This part closes a crawler's hull against 10 m of water and 0.4 bar of nitrogen, and carries the lift gearbox. We need 300 a year.

Datum: centreline and front axle, y rearward.
- Hull mouth: x ±34, y -22 to 293, with a 2 mm cord seal in the hull around it. The rebate is 94 wide and 4 deep, and starts at y -36.
- Hull threads, M4: x ±41.5, every 45 from y -22 to 293; x ±28 at y 300.5.
- Gearbox foot: x ±33, y 82 to 293; open inside over x ±19, y 112 to 281. M4 threads at x ±23.5, y 122, 172, 222, 272. This joint must seal too.
- A bracket's M4 screws pass at x ±20, y -29.5.
- Hung below on M3 screws: a guard at x ±23.5, y 147; a clip at 23.5, 202.

Links sweep 4 mm above at x 43 to 47. Lifting pulls 250 N on each front gearbox screw.

Two seals and a flush top decide this plate. I mill it from 6061 plate, 4 mm thick to fill the rebate, 93.8 mm wide and 341 mm long.

Water at 0.1 MPa over the 68 mm span gives 0.1 x 68² / 8 = 58 N mm per mm, or 22 MPa in the full plate.

The hull's cord seals on the plain underside. The gearbox's seal needs a groove in the top, 2.7 wide and 1.5 deep. It runs outside the gearbox screws, so their clearance holes need no seals of their own. That leaves 2.5 mm of metal. The hull screws hold the plate down 15 mm outside the groove's inner edge, so a front screw's 250 N, spread over the 50 mm pitch, puts about 72 MPa there.

The 18 hull screws are countersunk, because a 4 mm cap head would reach the links. The guard and clip get M3 threads inside the groove, so they cannot leak outward. All outside edges are broken 0.4 mm for the hands.

The model, in FreeCAD:

```python
"""Lid."""

import FreeCAD as App
import Part
from FreeCAD import Vector

Z = Vector(0, 0, 1)
SIDES = (-1, 1)


def pairs(x, ys):
    return [(s * x, y) for y in ys for s in SIDES]


CLEAR = {2: 2.4, 2.5: 2.9, 3: 3.4, 4: 4.5, 5: 5.5, 6: 7}
PLAY = 0.1  # gap to the rebate at each long side
EDGE_BREAK = 0.4  # where a hand meets a piece that is too long to be tumbled
CORD_WIDE = 2.7
CORD_DEEP = 1.5
BAY_FRONT = -22
LID_X, LID_T, LID_FRONT, LID_BACK = 47, 4, -35, 306
LID_SCREWS = pairs(41.5, [BAY_FRONT + 45 * k for k in range(8)]) + pairs(28, (300.5,))
LIFT_Y = 144
ANCHOR_SCREWS = pairs(20, (-29.5,))  # through the lid into the hull, outside its O-ring
ROOM_X, ROOM_FRONT, ROOM_BACK, ROOM_R = 19, -32, 137, 8.5
BOX_SCREWS, BOX_SEAL = pairs(23.5, [-22 + 50 * k for k in range(4)]), 9  # the O-ring runs outside the screws
WORM_GUARD_SCREWS = pairs(23.5, (3,))
LOOM_CLIP = (23.5, 58)


def at_z(z, points, y0=0):
    return [Vector(x, y0 + y, z) for x, y in points]


def panel(x0, x1, y0, y1, z0, z1, r):
    """A plate with rounded upright corners."""
    plate = Part.makeBox(x1 - x0, y1 - y0, z1 - z0, Vector(x0, y0, z0))
    return plate.makeFillet(r, [e for e in plate.Edges if e.BoundBox.ZLength > (z1 - z0) / 2])


def drilled(points, d, depth):
    """Cutters for holes down from the points."""
    return [Part.makeCylinder(d / 2, depth, p, -Z) for p in points]


def countersunk(points, size, depth):
    head = 2.24 * size  # ISO 10642
    sink = (head - CLEAR[size]) / 2
    cutters = []
    for p in points:
        cone = Part.makeCone(head / 2, CLEAR[size] / 2, sink, p, -Z)
        shank = Part.makeCylinder(CLEAR[size] / 2, depth - sink, p - Z * sink, -Z)
        cutters.append(cone.fuse(shank))
    return cutters


def lift_room(deep, grow=0):
    """The room's outline, sunk from the top of the lid."""
    return panel(
        -ROOM_X - grow, ROOM_X + grow,
        LIFT_Y + ROOM_FRONT - grow, LIFT_Y + ROOM_BACK + grow,
        LID_T - deep, LID_T, ROOM_R + grow,
    )


def groove(middle, wide, deep):
    """An O-ring groove in the top of the lid, around the room."""
    return lift_room(deep, middle + wide / 2).cut(lift_room(deep, middle - wide / 2))


lid = panel(-LID_X + PLAY, LID_X - PLAY, LID_FRONT, LID_BACK, 0, LID_T, 5)
lid = lid.makeChamfer(EDGE_BREAK, [e for e in lid.Edges if e.BoundBox.ZLength < 0.01])
lid = lid.cut(lift_room(LID_T))
lid = lid.cut(groove(BOX_SEAL, CORD_WIDE, CORD_DEEP))
lid = lid.cut(countersunk(at_z(LID_T, LID_SCREWS), 4, LID_T))
lid = lid.cut(drilled(at_z(LID_T, BOX_SCREWS, LIFT_Y) + at_z(LID_T, ANCHOR_SCREWS), CLEAR[4], LID_T))
lid = lid.cut(drilled(at_z(LID_T, [*WORM_GUARD_SCREWS, LOOM_CLIP], LIFT_Y), 3, LID_T))  # M3, inside the O-ring

result = lid
Part.show(result)
```
